House a small board camera at the top of a mast. Datum is the tilt pivot, with x the way it looks, y left and z up.

The lens axis is at z 21. The board is 21 square and 1.6 thick, its front face at x 1, with holes at (7.5, 7.5) and (-7.5, -7.5) from the axis. A 14 mm lens holder stands in front, and the lens ends at x 20. Behind, a plug takes 6.3 mm. A separate back closes the case at x -9, presses the board forward, and is held by 2.2 mm tapping screws through the board's holes.

The pivot is an M3 screw along y. It squeezes this part at 100 N against a fixed lug whose face is at y 0; our side has 7 mm. The fixed stand's flat top, 15 across, is 6 below the pivot. Use it to stop the tilt at 30 degrees up and 45 down. Someone may push 38 N sideways at the lens. Black, small, two a year.

A hollow box, a lug and two angled stops in one small piece suit printing, so it is sintered from PA12 and dyed black. At two a year there is nothing to gain from a tool.

The box is 26 wide, 28 high and 20 long, with 2 mm walls, which leaves the 21 mm board half a millimetre at each side. The board rests on a seat at x 1. In front of it the case is solid to x 11 except for a 15 mm lens opening, and that depth holds two 1.7 mm pilots, 8 deep, for the tapping screws.

Below hangs a lug 7 thick and 11 across. The 38 N push bends it at the pivot hole with 0.8 N·m, or about 13 MPa, well within PA12.

The lug's 5.5 mm radius turns freely above the stand. Two ears beside it land flat on the stand's top, 3 to 6 mm from the pivot, at exactly 30 degrees up and 45 down.

The model, in build123d:

```python
"""Camera case. Two ears on its lug land flat on the stand's top at the ends of the tilt."""

import math
from build123d import *

DECK_Z = 195
MAST_Z = (DECK_Z + 2, 312)
COLLAR_T = 6
STAND_Z = MAST_Z[1] + COLLAR_T
STAND_H = 26
TILT_Z = 350
LUG_R = 5.5
LUG_T = 7
TILT_RANGE = (-30, 45)
STOP_X = (3, 6)  # from where to where the stops land on the stand
CASE = (20, 26, 28)
CASE_WALL = 2
CASE_CORNER = 4
CASE_BACK = -9  # from the pivot
LENS_Z = 21  # above the pivot
LENS_D = 14
CAMERA_SEAT = 1
CAMERA_SCREW = 7.5
SIDES = (-1, 1)


def polar(radius, angle):
    return radius * math.cos(math.radians(angle)), radius * math.sin(math.radians(angle))


CAMERA_SCREWS = [(side * CAMERA_SCREW, side * CAMERA_SCREW) for side in SIDES]


def across_camera(x):
    return Plane(origin=(x, 0, LENS_Z), x_dir=(0, 1, 0), z_dir=(1, 0, 0))


front, drop = CASE_BACK + CASE[0], TILT_Z - STAND_Z - STAND_H
ears = [polar(math.hypot(x, drop), angle - 90 + side * math.degrees(math.atan2(x, drop))) for side, angle in zip(SIDES, TILT_RANGE) for x in STOP_X[::side]]
with BuildPart() as case:
    with BuildSketch(across_camera(CASE_BACK)):
        RectangleRounded(*CASE[1:], CASE_CORNER)
    extrude(amount=CASE[0])
    chamfer(case.faces().sort_by(Axis.X)[-1].edges(), 1)
    with BuildSketch(Plane.XZ):
        Circle(LUG_R)
        Polygon(*ears, (STOP_X[1], LENS_Z - CASE[2] / 2), (-STOP_X[1], LENS_Z - CASE[2] / 2), align=None)
        Circle(3.2 / 2, mode=Mode.SUBTRACT)
    extrude(amount=-LUG_T)
    with BuildSketch(across_camera(CASE_BACK)):
        RectangleRounded(CASE[1] - 2 * CASE_WALL, CASE[2] - 2 * CASE_WALL, CASE_CORNER - CASE_WALL)
    extrude(amount=CAMERA_SEAT - CASE_BACK, mode=Mode.SUBTRACT)
    with BuildSketch(across_camera(CAMERA_SEAT)):
        Circle(LENS_D / 2 + 0.5)
    extrude(amount=front - CAMERA_SEAT, mode=Mode.SUBTRACT)
    with BuildSketch(across_camera(CAMERA_SEAT)):
        with Locations(*CAMERA_SCREWS):
            Circle(1.7 / 2)  # pilots for the tapping screws
    extrude(amount=8, mode=Mode.SUBTRACT)

result = case.part
```
